The presser bar holds an overlocker's foot down on the cloth and lifts it by 5.9 mm.

Measure along the bar from its lower end, with the foot down. A bronze bush of 6 mm bore guides it from 46 to 56 mm. Its top runs in the 6 mm bore of the pressure screw. The mouth of that bore can be set anywhere from 96 to 102 mm, and the bore is 18 mm deep. The bar must never leave the bore or strike its end. A block that takes the spring clamps on the plain bar at 69.5 to 75.5 mm.

The foot holder is a plate on the left. Its face lies 2 mm from the bar's axis and covers the lowest 13 mm, with an M3 screw at 7 mm in a 3.2 mm hole. Over the same length a lip on the plate stands 0.1 mm in front of the bar.

The bar leans back 18°. The foot pushes straight up with 27 N, 32 mm in front of the bush's mouth, and the cloth drags it back with 10 N, 58 mm below that mouth. 60,000 bars a year.

The pressure screw's bore sets the length. At 107 mm the bar stands 5 mm inside the bore with the screw at its highest. With the screw at its lowest and the foot lifted, it goes in 107 + 5.9 − 96 = 16.9 mm, short of the 18 mm end.

The bar is C45, hardened and ground to 5.96 mm so that it slides in the bush without wearing a step. Milling and tapping come first, while the steel is soft.

A flat 2 mm from the axis runs up the lowest 14 mm, 1 mm past the holder's plate. The plate seats on it and cannot turn about the bar. Its lip stops it from swinging more than about 2° on the screw: 0.1 mm at the lip and 0.1 mm of play in the hole, over the 6 mm from the screw to the lip's top. An M3 thread crosses the bar at 7 mm for the holder's screw.

At the mouth of the bush the two loads bend the bar opposite ways. Even if they added, they would give 10 × 58 + 27 × 32 = 1,440 N·mm. On a section modulus of 20.8 mm³ that is 69 MPa, low for this steel.

The model, in FreeCAD:

```python
"""Presser bar."""

import FreeCAD as App
import Part
from FreeCAD import Vector

PLAY = 0.04
PRESSER_W = 21
HOLDER_SCREW = 28


def shaft(d, length, sides):
    """Ground bar with flats, listed by the angle that they face. A flat is its distance from the axis, and where it starts and ends."""
    part = Part.makeCylinder((d - PLAY) / 2, length)
    for angle, flats in sides.items():
        for height, start, end in flats:
            flat = Part.makeBox(d - height, 2 * d, end - start, Vector(height, -d, start))
            part = part.cut(flat.rotated(Vector(0, 0, 0), Vector(0, 0, 1), angle))
    return part


PRESSER_L = 107
PRESSER_FLATS = {0: [(2, 0, 14)]}

screw_hole = Part.makeCylinder(
    3 / 2, 2 * 4, Vector(-4, 0, HOLDER_SCREW - PRESSER_W), Vector(1, 0, 0)
)

result = shaft(6, PRESSER_L, PRESSER_FLATS).cut(screw_hole)
Part.show(result)
```
